Two equal uprights form the mast of a model forklift. It is for looks and lifts nothing, but children will knock it. Datum: x rearward from the front axle, z up from the table.

- A front wall's rear face is at x = −6.5, up to z = 51, with a slot 3 wide and 12 high centred at z = 21.
- The floor's top is at z = 9.25, with a slot 9.5 long and 3 wide centred at x = 0.5.
- The 2 mm front axle passes at (0, 21) and must turn free.
- Two cross ties enter with tabs 9.5 × 3: one lying flat at (5.5, 124), one upright at (0.5, 80).
- Behind one of the two plates, a deck edge is at x = 8, with its top at z = 35.75. It may serve as a rear stop.
- Worst load: 10 N rearward at z = 124, all on one plate.
- The truck may be 150 mm high.
- Assembled by hand without glue. 40,000 a year.

Between the front wall and the deck edge there are 14.5 mm, so the post is 14 mm wide. It is laser-cut from 3 mm plywood.

If the head is knocked rearward, the post in front of the deck edge leans until it meets it, and the ties hold the other post. At the deck it bends with 10 × (124 − 35.75) = 882 N mm. Over a section modulus of 98 mm³ that is 9 MPa, which plywood carries.

The flat tie needs a slot 9.5 mm long, centred 12 mm behind the front edge. The plate therefore widens to a head 24 mm wide and 12 mm high, with a small gusset under it, and ends at z = 128.

A 4 mm hole leaves 1 mm all round the axle, so a leaning mast does not brake it. The foot tab has two short spring fingers. The front tab has one long finger and a solid upper end; its grip is light, and the deck is the real stop.

CAD program (OpenSCAD, mm):

```openscad
// Mast plate, drawn flat: x as in the brief, the brief's z along y, the thickness along z.

$fn = 96;
eps = 0.01;

T = 3;  // sheet thickness, and width of every slot; set to each batch of sheet as measured
SHORT_TAB = 9.5;
MID_TAB = 12;
TAB_PRESS = 0.15;  // over its crowns a tab is this much longer than its slot, +-0.05 with the kerf set to each batch
TAB_LEAD = 0.3;  // lead-in from tip to crown, 17 degrees
TAB_LEAD_L = 1;
TAB_WAIST = 0.5;  // from crown to root a finger falls back, clear of the slot's wall
FINGER = 2.3;  // from the end of a tab to its relief slit
SLIT = 0.4;
SLIT_DEPTH = 4.5;
FREE_FINGER_L = 7;  // inside the body, fingers are cut free on both sides
CORNER_R = 2;
WHEEL_R = 21;
AXLE_Z = WHEEL_R;
GEARBOX_H = 22.5;
FLOOR_GAP = 0.5;  // under the gearbox
FLOOR_TOP_Z = AXLE_Z - GEARBOX_H / 2 - FLOOR_GAP;
MAST_X = -6.5;  // x of its front edge
MAST_W = 14;
MAST_TOP_Z = 128;
HEAD_W = 24;
HEAD_H = 12;
HEAD_GUSSET = 3;
TOP_TIE_Z = 124;
MID_TIE_Z = 80;
MAST_TAB_Z = AXLE_Z;
MAST_AXLE_HOLE = 4;  // the front axle passes clear
MAST_MID_X = MAST_X + MAST_W / 2;

// Points on an arc; first = 1 leaves out its start.
function arc(centre, r, from, to, first = 0) =
    let (steps = ceil($fn * abs(to - from) / 360))
    [for (i = [first:steps])
        let (a = from + (to - from) * i / steps)
        centre + r * [cos(a), sin(a)]];

function reversed(points) = [for (i = [len(points) - 1:-1:0]) points[i]];

// Radius of an arc that leaves the crown along y and falls back by fall over the height h.
function crown_r(fall, h) = (fall * fall + h * h) / (2 * fall);

// A finger's working edge, from its root over its crown to its tip; it bulges toward +x.
function finger_flank(crown_x, waist) =
    let (
        crown_y = T - TAB_LEAD_L,
        root_r = crown_r(waist, crown_y),
        lead_r = crown_r(TAB_LEAD, TAB_LEAD_L)
    )
    concat(
        [[crown_x - waist, -eps]],
        arc([crown_x - root_r, crown_y], root_r, -asin(crown_y / root_r), 0),
        arc([crown_x - lead_r, crown_y], lead_r, 0, asin(TAB_LEAD_L / lead_r), first = 1)
    );

// A tab's end that has no finger, with the same lead-in.
function solid_flank(x) = [[x, -eps], [x, T - TAB_LEAD_L], [x - TAB_LEAD, T]];

function has_finger(side, fingers) = len([for (f = fingers) if (f == side) f]) > 0;

function flank(side, length, crown_x, fingers, waist) =
    [for (p = has_finger(side, fingers) ? finger_flank(crown_x, waist) : solid_flank(length / 2))
        [side * p[0], p[1]]];

// A spring tab on the outline given as children, and the slits that let its fingers spring.
// place: x, y, the angle in which the tab points.
// fingers: the ends (-1, +1) that have one. An end without is solid: it locates the tab and takes knocks.
module add_tab(length, place, depth = SLIT_DEPTH, fingers = [-1, 1], press = TAB_PRESS, waist = TAB_WAIST) {
    crown_x = length / 2 + press / len(fingers);

    module at_place() {
        translate([place[0], place[1]]) rotate(place[2] - 90) children();
    }

    difference() {
        union() {
            difference() {
                children();
                if (depth == FREE_FINGER_L)
                    at_place()
                        for (side = fingers)
                            mirror([side < 0 ? 1 : 0, 0, 0])
                                translate([crown_x - waist, T - depth])
                                    square([SLIT, depth - T + eps]);
            }
            at_place()
                polygon(concat(
                    flank(1, length, crown_x, fingers, waist),
                    reversed(flank(-1, length, crown_x, fingers, waist))
                ));
        }
        at_place()
            for (side = fingers)
                translate([side * (length / 2 - FINGER) - SLIT / 2, T - depth])
                    square([SLIT, depth + eps]);
    }
}

// A tab with one solid end and one long finger, on the right (+1) or left (-1) as the tab points
module add_locating_tab(length, finger, place) {
    add_tab(length, place, depth = FREE_FINGER_L, fingers = [finger]) children();
}

rear = MAST_X + MAST_W;
head = MAST_X + HEAD_W;
chin = MAST_TOP_Z - HEAD_H;

module outline() {
    polygon(concat(
        [[MAST_X, FLOOR_TOP_Z], [rear, FLOOR_TOP_Z], [rear, chin - HEAD_GUSSET], [rear + HEAD_GUSSET, chin]],
        arc([head - CORNER_R, chin + CORNER_R], CORNER_R, -90, 0),
        arc([head - CORNER_R, MAST_TOP_Z - CORNER_R], CORNER_R, 0, 90),
        arc([MAST_X + CORNER_R, MAST_TOP_Z - CORNER_R], CORNER_R, 90, 180)
    ));
}

module mast() {
    linear_extrude(T)
        difference() {
            add_tab(SHORT_TAB, [MAST_MID_X, FLOOR_TOP_Z, -90])  // into the floor
                add_locating_tab(MID_TAB, -1, [MAST_X, MAST_TAB_Z, 180])  // into the front plate
                    outline();
            translate([MAST_X + HEAD_W / 2, TOP_TIE_Z])
                square([SHORT_TAB, T], center = true);
            translate([MAST_MID_X, MID_TIE_Z])
                square([T, SHORT_TAB], center = true);
            translate([0, AXLE_Z])
                circle(MAST_AXLE_HOLE / 2);
        }
}

mast();
```
